This cover closes the fuselage top over the wing joint of a research aircraft. It comes off whenever the wings are changed, and I want no screws of its own in it.

Measure x aft from its front joint, heights from the sill it stands over, y to the right. It ends at x 363, where it is bonded to the next cover, whose own lip, 120 wide, reaches 12 under this one. The far end of that cover is held by a lip under another screwed cover, and the two come off as one. The body is about 280 wide at the sill and 101 to 107 high. In front it meets a removable cover 2 thick, which ends 2 short of the joint at the top and is screwed down last.

The wings come out through both sides. Their top surface starts at x 19, height 11, peaks at height 52 near x 206 and is 39 high at x 363. They flex, so keep clear.

Two antenna rods of 2.4 stand at x 57, y -33 and x 165, y 30. A 5 mm parachute cord rises at x 310, y 0, from an eye at height 82. Suction is about 1 kPa. We need one a year.

Wing-shaped cut-outs, a stepped lip and three holes in a curved shell would mean forming, trimming and gluing. For a single piece I print it in PA12, 2 mm thick, all in one.

The front is held by a lip 120 wide that reaches 12 forward, 10 of that under the neighbouring cover. It is 2.4 thick and starts 2.25 below the outer surface, so the 2 mm neighbour lies over it with 0.25 to spare. Behind the joint the wall is thickened inward over 12 mm to tie the lip to the skin. The neighbour's screws then hold this cover too, and the rear edge is bonded.

The lip does not hold the sides. From the end of the lip to the edge over the wing the skin runs free for about 85 mm, and 1 kPa bends it out by at least 0.001 x 85^4 / (8 x 1700 x 0.67) = 6 mm. So before each flight both side edges are taped down to the wings over their whole length, with cloth tape 50 wide, half of it on the wing. The tape has to carry about 0.13 N/mm, against some 0.4 at which such tape peels.

The side edges stand 0.8 above the sill and follow the wing 2 mm clear of its skin. The antenna rods get 8 mm holes, so the cover can be lowered over them slightly askew. The cord gets 16 mm, which lets it lean about 15° from upright before it touches. When the parachute opens it will lean further and drag over the hole's edge, and a sharp one could cut it. The 2 mm skin has no room for a radius over 1, so a round bead 4 thick runs about the hole, and the cord bears on a radius of 2. That alone does not save the cord. Under it the bead bears only about 5 x 4 x 48 = 960 N and the skin behind it 5 x 2 x 48 = 480 N, while the 65 kg aircraft weighs 640 N and the opening pulls several times that, so the cord will tear on through the skin and run over the broken edge. It must also wear a woven aramid sleeve, at most 8 across, over its first 300 from the eye, and I ask the parachute's designer for that. In the sleeve it can lean about 11° before it touches.

The model, in build123d:

```python
"""Wing cover, in the aircraft's axes: x aft and z up from the nose tip, y to the right.

The brief's front joint is at x 855 here, and its sill at z 80."""

import functools
import math
from bisect import bisect
from build123d import *

UPPER, LOWER = 1, -1
BOND = 0.15
HULL = [
    (0, 0, 0, 0, 0, 2.0, 2.0),
    (49, 44, 49, -46, -1, 2.0, 2.0),
    (215, 91, 103, -83, -12, 2.0, 2.1),
    (440, 124, 145, -109, -24, 2.2, 2.6),
    (650, 142, 169, -123, -33, 2.3, 3.0),
    (855, 150, 184, -130, -38, 2.7, 3.2),
    (1050, 149, 187, -128, -32, 3.2, 3.2),
    (1300, 138, 176, -117, -16, 3.1, 3.1),
    (1500, 126, 162, -106, -5, 2.7, 2.9),
    (1820, 107, 138, -87, 8, 2.5, 2.6),
    (2120, 91, 118, -71, 14, 2.3, 2.4),
    (2430, 82, 103, -65, 15, 2.2, 2.3),
    (2700, 77, 94, -65, 15, 2.2, 2.3),
    (3300, 67, 92, -65, 15, 2.4, 2.3),
]
TAIL_CONE = [
    (3225, 69, 111, -65, 22, 4.0, 2.3),
    (3270, 66, 99, -60, 20, 3.6, 2.3),
    (3345, 49, 67, -38, 15, 3.0, 2.2),
    (3400, 27, 37, -14, 11, 2.4, 2.1),
    (3433, 10, 18, 1, 10, 2.0, 2.0),
    (3441, 3, 13, 7, 10, 2.0, 2.0),
]
SHELL = 2
SEAM_DRAFT = 0.035
LINER = SHELL + BOND  # depth of what is bonded inside the shell
BAY_END = 852
SHOULDER = 80
RIM_WALL = 2.5
REAR_COVER_X, COVER_GAP = (BAY_END + 3, 1218, 1570), 0.8  # in two bonded lengths to fit the printer
LIP_REACH = 12
LIP_HALF = 60
WING_SHEET = 0.6
WING_FOIL = [(0, 0, 0), (0.005, 0.125, -0.075), (0.02, 0.27, -0.125), (0.05, 0.43, -0.16), (0.1, 0.59, -0.175), (0.2, 0.77, -0.165),
             (0.3, 0.85, -0.145), (0.4, 0.86, -0.125), (0.5, 0.82, -0.105), (0.6, 0.73, -0.085), (0.7, 0.59, -0.065), (0.8, 0.42, -0.045)]
HALF_SPAN, WING_CHORDS, WING_THICKNESS = 3536, (477, 239), (48, 19)
WING_APEX, WING_SWEEP, WING_WASHOUT, WING_DROP = (828, 0, 91), 19.9, (0.5, 2.5), 10
WING_ROOT = 128
HINGE_DEPTH = 4
RISER_EYE_X = 1165
RISER_BORE = 8
RISER_BEAD = 2  # radius of the round edge on which the parachute cord bears


def blend(rows, at, scale=math.sqrt):
    """The row at this place, on curves that pass through the given rows and never overshoot them."""
    keys, at = [scale(r[0]) for r in rows], scale(at)
    k = min(max(bisect(keys, at) - 1, 0), len(rows) - 2)

    def rate(j):
        return [(b - a) / (keys[j + 1] - keys[j]) for a, b in zip(rows[j], rows[j + 1])]

    def slope(j):
        if j in (0, len(rows) - 1):
            return rate(min(j, len(rows) - 2))
        return [2 * p * q / (p + q) if p * q > 0 else 0 for p, q in zip(rate(j - 1), rate(j))]

    h = keys[k + 1] - keys[k]
    t = (at - keys[k]) / h
    return [(1 + 2 * t) * (1 - t) ** 2 * a + t * (1 - t) ** 2 * h * p + t * t * (3 - 2 * t) * b + t * t * (t - 1) * h * q
            for a, b, p, q in zip(rows[k], rows[k + 1], slope(k), slope(k + 1))][1:]


def steps(a, b, count):
    return [a + (b - a) * k / count for k in range(count + 1)]


def spot(place, *local):
    return (place * Pos(*local)).position


def closed(*edges):
    """A wire through these edges, with straight lines across the gaps between them."""
    out = []
    for a, b in zip(edges, edges[1:] + edges[:1]):
        out.append(a)
        if (a @ 1 - b @ 0).length > 1e-5:
            out.append(Edge.make_line(a @ 1, b @ 0))
    return Wire(out)


def curve(points):
    return Edge.make_spline([Vector(p) for p in points], parameters=list(range(len(points))))


hull_row = functools.cache(lambda x, cone: blend(TAIL_CONE if cone else HULL, x))


def hull_yz(x, turn, cone=False):
    width, top, low, mid, full_top, full_low = hull_row(x, cone)
    full, high = (full_top, top - mid) if turn > 0 else (full_low, mid - low)
    c, s = abs(math.cos(turn)), abs(math.sin(turn))
    r = (c ** full + s ** full) ** (-1 / full)
    return width * r * c, mid + math.copysign(high * r * s - SEAM_DRAFT * width * r * c * s * s, turn)


def hull_point(x, turn, depth=0, cone=False):
    """A point of the right side, so deep under the skin; turn runs from -pi/2 at the keel to pi/2 at the spine."""
    y, z = hull_yz(x, turn, cone)
    (y0, z0), (y1, z1) = hull_yz(x, max(turn - 1e-4, -math.pi / 2), cone), hull_yz(x, min(turn + 1e-4, math.pi / 2), cone)
    run = math.hypot(y1 - y0, z1 - z0)
    ny, nz = (z1 - z0) / run, (y0 - y1) / run
    ya, za = hull_yz(x + 0.25, turn, cone)
    depth *= math.hypot(1, 4 * ((ya - y) * ny + (za - z) * nz))
    return Vector(x, 0 if abs(turn) > math.pi / 2 - 1e-6 else y - depth * ny, z - depth * nz)


def hull_curve(x, depth=0, cone=False):
    return [hull_point(x, a, depth, cone) for a in steps(-math.pi / 2, math.pi / 2, 20)]


def stations(x0, x1, pitch=50):
    return [pitch * k for k in range(math.floor(x0 / pitch - 0.1), math.ceil(x1 / pitch + 0.1) + 1)]


@functools.cache
def hull_wall(x0, x1, outer, inner):
    """The right half of a wall between two depths, a little past these stations."""
    return Solid.make_loft([closed(curve(hull_curve(x, outer)), curve(hull_curve(x, inner)[::-1])) for x in stations(x0, x1)])


def between(x0, x1, y0=-400, y1=400, z0=-400, z1=400):
    return Solid.make_box(x1 - x0, y1 - y0, z1 - z0, Plane((x0, y0, z0)))


class Panel:
    """A right wing or tail panel, in its own axes: x aft from the root's leading edge, y along the span."""

    def __init__(self, place, skin, span, chords, thickness, foil, sweep, hinge, spar, washout=(0, 0), drop=0, parting=0):
        self.place, self.skin, self.span, self.chords, self.thickness, self.foil = place, skin, span, chords, thickness, foil
        self.sweep, self.hinge, self.spar, self.washout, self.drop = math.tan(math.radians(sweep)), hinge, spar, washout, drop
        aft = Vector(1, 0, math.tan(math.radians(parting)))
        self.mould = Plane((0, 0, 0), x_dir=aft, z_dir=aft.cross(self.nose(span)))
        self.hinge_way = (self.hinge_at(span) - self.hinge_at(0)).normalized()

    def mix(self, ends, y):
        return ends[0] + (ends[1] - ends[0]) * y / self.span

    def nose(self, y):
        return Vector(y * self.sweep, y, -self.drop * y / self.span)

    def chord_at(self, share, y):
        rise = self.mix([c * math.tan(math.radians(a)) for c, a in zip(self.chords, self.washout)], y)
        return self.nose(y) + Vector(self.skin + share * (self.mix(self.chords, y) - self.skin), 0, share * rise)

    def inside(self, share, y, face):
        ordinate = blend(self.foil, share, math.sqrt if share < 0.2 else float)[face == LOWER]
        return self.chord_at(share, y) + Vector(0, 0, ordinate * (self.mix(self.thickness, y) - 2 * self.skin))

    def point(self, share, y, face, out=0):
        """A point so far out from the inner face of a skin."""
        if share == 0:
            return self.inside(0, y, face) - self.mould.x_dir * out
        run = (self.inside(share * 1.001, y, face) - self.inside(share * 0.999, y, face)).normalized()
        return self.inside(share, y, face) + Vector(-run.Z, 0, run.X) * (face * out)

    def share_at(self, x, y):
        return (x - y * self.sweep - self.skin) / (self.mix(self.chords, y) - self.skin)

    def height(self, x, y, face, out=0):
        return self.inside(self.share_at(x, y), y, face).Z + face * out

    def flank(self, y, face, out=0, start=0, end=None):
        return [self.point(s * s, y, face, out) for s in steps(math.sqrt(start), math.sqrt(end or self.hinge), 18)]

    def core(self, y, out, start, end):
        return closed(curve(self.flank(y, UPPER, out, start, end)), curve(self.flank(y, LOWER, out, start, end)[::-1]))

    def hinge_at(self, y):
        return self.inside(self.hinge, y, UPPER) + Vector(0, 0, self.skin - HINGE_DEPTH)

    def line(self, share, y0, y1, aft=0):
        """The place and the length of an upright web along a share of the chord, so far aft of it."""
        a, b = (Vector(self.chord_at(share, y).X, y, 0) for y in (y0, y1))
        way = (b - a).normalized()
        normal = way.cross(Vector(0, 0, 1))
        return Plane(a + normal * aft, x_dir=way, z_dir=normal).location, (b - a).length

    def room(self, points, bond=BOND):
        """The lowest and the highest level that fit between the skins over these points of the plan."""
        return (max(self.height(p.X, p.Y, LOWER, -bond) for p in points), min(self.height(p.X, p.Y, UPPER, -bond) for p in points))

    def on_floor(self, x, y, out=0):
        """A place on the lower skin, square to the hinge line."""
        at = lambda u, v: Vector(u, v, self.height(u, v, LOWER, out))
        up = (at(x + 20, y) - at(x - 20, y)).cross(at(x + 7, y + 20) - at(x - 7, y - 20)).normalized()
        return Plane(at(x, y), x_dir=self.hinge_way.cross(up), z_dir=up).location


WING = Panel(Pos(*WING_APEX), WING_SHEET, HALF_SPAN, WING_CHORDS, WING_THICKNESS, WING_FOIL, WING_SWEEP, 0.75, 0.25, WING_WASHOUT, WING_DROP, 3.3)
WHIPS = [(912, -33, 274), (1020, 30, 230)]


def wing_root_gap():
    """Side view of the room that the rear covers leave for the wing."""
    top = [spot(WING.place, *p) for p in WING.flank(WING_ROOT, UPPER, WING_SHEET + 2)[::2] + [WING.chord_at(1, WING_ROOT) + Vector(0, 0, 3)]]
    return Face(Wire.make_polygon([(top[0].X, 0), *[(p.X, p.Z) for p in top], (top[-1].X + 55, SHOULDER), (top[-1].X + 55, 0)]))


def aft(x, y=0, z=0):
    return Pos(x, y, z) * Rot(0, 90, 0)


x0 = REAR_COVER_X[0]
x1 = REAR_COVER_X[1] - BOND
lips = REAR_COVER_X[:1]  # it holds the middle; the side edges are taped to the wings

wall = lambda outer, inner: hull_wall(REAR_COVER_X[0] - LIP_REACH, REAR_COVER_X[-1] + LIP_REACH, outer, inner)
with BuildPart() as cover:
    add(wall(0, SHELL) & between(x0, x1, -10, 200, SHOULDER + COVER_GAP))
    for x in lips:
        add(wall(SHELL / 2, SHELL + 1) & between(max(x - LIP_REACH, x0), min(x + LIP_REACH, x1), -10, LIP_HALF, SHOULDER))
        add(wall(LINER + 0.1, LINER + RIM_WALL) & between(x - LIP_REACH, x + LIP_REACH, -10, LIP_HALF, SHOULDER))
    with BuildSketch(Plane.XZ):
        add(wing_root_gap())
    extrude(amount=200, both=True, mode=Mode.SUBTRACT)
    mirror(about=Plane.XZ)
    with Locations(*[(x, y, 180) for x, y, _ in WHIPS]):
        Cylinder(4, 40, mode=Mode.SUBTRACT)
    with Locations((RISER_EYE_X, 0, 180)):
        Cylinder(RISER_BORE + RISER_BEAD, 40, mode=Mode.SUBTRACT)
    with Locations(hull_point(RISER_EYE_X, math.pi / 2, SHELL / 2)):  # the bead buries the cut edge of the skin
        Torus(RISER_BORE + RISER_BEAD, RISER_BEAD)

result = cover.part
```
